Could you do the face of the control panel on a robotic mower? It frames four rubber keys and a display, covers the joint round the display's window, and gets rain, sun and muddy fingers.

Take the middle of the key row as datum, x forward. The keys are 12 long (x) and 10.5 wide, with 2 mm corners, at y ±7.25 and ±21.75. They stand 0.7 above the panel's surface, with their top edges rounded by 0.5. When pressed they tip forward by up to 6.5° about their rear edge, 3.4 below that surface. The display is centred at x 29 and shows 19 by 50. Its clear window, 25 by 56, lies flush in the housing and must be covered at its edges.

The flat you can use runs from x -19 to x 60 and to y ±41. The housing will get a recess to suit your outline and thickness. 60,000 a year.

Nothing here carries load, so a flat film is enough: 0.5 mm self-adhesive PET, cut in one stroke on a steel-rule die. It wipes clean and stands water. Sun turns plain PET yellow and brittle, so it must be a UV-stabilised outdoor grade.

The outline is 72 by 78 with 15 mm corners, which leaves 2 mm of flat behind it and on both sides for the recess's edge. That edge keeps fingers from lifting the film. Each key gets its own hole, and strips of film still separate them. The holes are 0.5 larger all round, 13 by 11.5 with 2.5 mm corners, which leaves strips 3 mm wide. A gap of 0.2 would be too tight: a key's front edge swings about 0.2 forward as it tips, and a steel-rule die holds only about ±0.25, so keys would rub and might stick. Just below the film the edge swings further, about 0.3, so I ask the housing's designer to make the holes there 13 by 11.5 as well.

The display's opening is exactly 19 by 50. The film therefore laps 3 mm over the window on every side, hides its joint and helps to hold it down. All inside corners are rounded, because a sharp one would start a tear.

The model, in CadQuery:

```python
"""Keypad. x runs forward; the middle of the key row lies at x 115, y 0, and the film's underside at z 0."""

import cadquery as cq

KEYPAD_T = 0.5
KEYPAD = (98, 170, 39, 15)
KEY_X, KEY_YS, KEY_L, KEY_W = 115, (-21.75, -7.25, 7.25, 21.75), 12, 10.5
DISPLAY_X = 144
DISPLAY_L = 19
DISPLAY_W = 50

x0, x1, half, corner = KEYPAD
keypad = (
    cq.Workplane("XY")
    .center((x0 + x1) / 2, 0)
    .rect(x1 - x0, 2 * half)
    .extrude(KEYPAD_T)
    .edges("|Z")
    .fillet(corner)
)
keys = (
    cq.Workplane("XY")
    .pushPoints([(KEY_X, y) for y in KEY_YS])
    .rect(KEY_L + 1, KEY_W + 1)      # 0.5 all round, for the key's swing and the die's tolerance
    .extrude(KEYPAD_T)
    .edges("|Z")
    .fillet(2.5)
)
display = (
    cq.Workplane("XY")
    .center(DISPLAY_X, 0)
    .rect(DISPLAY_L, DISPLAY_W)
    .extrude(KEYPAD_T)
    .edges("|Z")
    .fillet(1.5)
)

result = keypad.cut(keys).cut(display)
```
